Design the fork that carries an 82 mm camera ball on both sides. Datum: the ball's centre, with x forward along the roll axis and y along the pitch axis.

Behind, the roll motor's rotating face is at x = -56 mm: a 10 mm stub and four M2.5 on a 19 mm circle. The pitch motor stands at y = +42 and a bearing stub at y = -42. Both are 35 mm across, with four M2.5 on a 26 mm circle and a 19 mm recess, 2 mm deep. These two must share one axis closely, or the ball binds.

One lead bundle, up to 1.8 mm, goes from the roll shaft's bore round each side to the pitch axis, out of sight.

The arm overhead leaves a radius of 58 mm about x ahead of x = -29, falling to 38 at x = -57. A hard landing puts 80 N on the ball, in any direction. 150 craft a year, one each.

Alignment comes first. I ream one 19 mm hole through both arms in a single pass, and hollow dowels in it centre motor and stub by their recesses. The leads then pass through the dowels.

The body is cast in A356, with its back and both inner faces machined. The back bar is 7 mm thick. The sides leave it at 45 degrees, which keeps the corners under the arm overhead, and run on as arms 4.5 mm thick and 22 mm high. Round ends of 39 mm cover the motor's face.

A channel, 4.5 mm wide, runs along the outside of each arm, so a lead with its plug is laid in from outside and needn't be threaded along it. It is 2.7 mm deep and leaves 1.8 mm of floor. With the fork rolled on its side, one arm may take all 80 N; at the cover's screw holes, 31 mm from the ball's centre, that makes about 51 MPa. Tapped M2 holes along each side take a cover.

CAD program (build123d, mm):

```python
"""Fork."""

import math
from build123d import *

CLEAR = {2: 2.4, 2.5: 2.9, 3: 3.4, 4: 4.5}
SERVO_D = 35
SERVO_H = 20
SERVO_BASE_PCD = 26
SERVO_BELL_PCD = 19
SERVO_SHAFT = 10
SHAFT_SEAT_D = SERVO_SHAFT + 0.1
SHAFT_SEAT_L = 3
HEAD_SEAT_D = 5
BALL_X = 21
CUP_BORE = 36
CUP_SEAT = -55
FORK_BACK = CUP_SEAT + SERVO_H - BALL_X
FORK_BAR, FORK_IN, FORK_OUT, FORK_KNEE, FORK_H, FORK_END_D = 7, 42, 46.5, 28, 22, 39
FORK_WAY_W, FORK_WAY_DEPTH, FORK_SEAT = 4.5, 2.7, 2
FORK_HOLE = 19
FORK_SCREWS = [(14.5, 0), (0, 14.5), (0, -14.5), (-31, 7), (-31, -7)]  # x, z
CENTRE = [(0, 0)]
ALONG_X, ALONG_Y = Plane.YZ, Plane.ZX  # spots are (y, z) and (z, x)
CUT = Mode.SUBTRACT


def ring(d, count, start=0):
    return [(d / 2 * math.cos(a), d / 2 * math.sin(a)) for a in (math.radians(start + 360 * k / count) for k in range(count))]


def rod(d, a, b, spots=CENTRE, plane=Plane.XY, mode=Mode.ADD):
    with Locations(*[plane.location * Pos(u, v, (a + b) / 2) for u, v in spots]):
        Cylinder(d / 2, abs(b - a), mode=mode)


def bore(d, a, b, spots=CENTRE, plane=Plane.XY):
    rod(d, a, b, spots, plane, CUT)


def prism(points, a, b, plane=Plane.XY, mode=Mode.ADD):
    with BuildSketch(plane.offset(a), mode=Mode.PRIVATE) as outline:
        Polygon(*points, align=None)
    extrude(outline.sketch, b - a, dir=plane.z_dir, mode=mode)


BASE_HOLES, BELL_HOLES = ring(SERVO_BASE_PCD, 4, 45), ring(SERVO_BELL_PCD, 4, 45)


def fork_line(out):
    """One side of the fork's outer face in plan, moved outward by so much."""
    slip = out * math.tan(math.radians(22.5))
    return [(FORK_BACK - out, FORK_KNEE + slip), (FORK_BACK + FORK_OUT - FORK_KNEE - slip, FORK_OUT + out), (FORK_END_D, FORK_OUT + out)]


def fork_side():
    with BuildSketch(Plane.XZ, mode=Mode.PRIVATE) as side:
        Circle(FORK_END_D / 2)
        Rectangle(70, FORK_H, align=(Align.MAX, Align.CENTER))
        fillet(side.vertices().filter_by(lambda v: -FORK_END_D < v.X < -1 and abs(v.Y) > 1), 16)
    return side.sketch


def fork_way(side):
    """The channel for the leads, from the roll axis round one side to the pitch axis."""
    knee, bend, _ = fork_line(-FORK_WAY_DEPTH)
    floor = FORK_BACK + FORK_BAR - 1.5
    points = [(-80, 0), (floor, 0), (floor, knee[1] + floor - knee[0]), bend, (-14, bend[1]), (-14, FORK_IN - 1), (0, FORK_IN - 1), (0, 80), (-80, 80)]
    with BuildPart(mode=Mode.PRIVATE) as way:
        prism([(x, side * y) for x, y in points], -FORK_WAY_W / 2, FORK_WAY_W / 2)
    return way.part


def fork_body(stock=0):
    """The fork as it is cast, about the ball's centre; the roll axis is x and the pitch axis y."""
    front = FORK_BACK + FORK_BAR
    half = [*fork_line(0), (FORK_END_D, FORK_IN), (front + FORK_IN - FORK_KNEE + 0.5, FORK_IN), (front, FORK_KNEE - 0.5)]
    with BuildPart() as fork:
        with BuildSketch() as plan:
            Polygon(*half, *[(x, -y) for x, y in reversed(half)], align=None)
            fillet(plan.vertices().filter_by(lambda v: v.X < 0 and (abs(v.X - front) < 0.01 or abs(abs(v.Y) - FORK_IN) < 0.01)), 6)
        extrude(amount=FORK_END_D, both=True)
        extrude(fork_side(), 60, both=True, mode=Mode.INTERSECT)
        rod(CUP_BORE, FORK_BACK - stock, FORK_BACK + 3, plane=ALONG_X)
        for side in (1, -1):
            rod(SERVO_D + 1, side * (FORK_IN - stock), side * (FORK_IN + 1), plane=ALONG_Y)
            add(fork_way(side), mode=CUT)
        bore(FORK_HOLE - 2 * stock, -60, 60, plane=ALONG_Y)
    return fork.part


with BuildPart() as fork:
    add(fork_body())
    bore(SHAFT_SEAT_D, FORK_BACK, FORK_BACK + SHAFT_SEAT_L, plane=ALONG_X)
    bore(CLEAR[2.5], FORK_BACK, FORK_BACK + FORK_BAR, BELL_HOLES, ALONG_X)
    bore(CLEAR[2.5], -60, 60, BASE_HOLES, ALONG_Y)
    for s in (1, -1):
        bore(HEAD_SEAT_D, s * (FORK_IN + FORK_SEAT), s * FORK_OUT, BASE_HOLES, ALONG_Y)
        bore(2, s * (FORK_IN - 1), s * FORK_OUT, [(z, x) for x, z in FORK_SCREWS], ALONG_Y)

result = fork.part
```
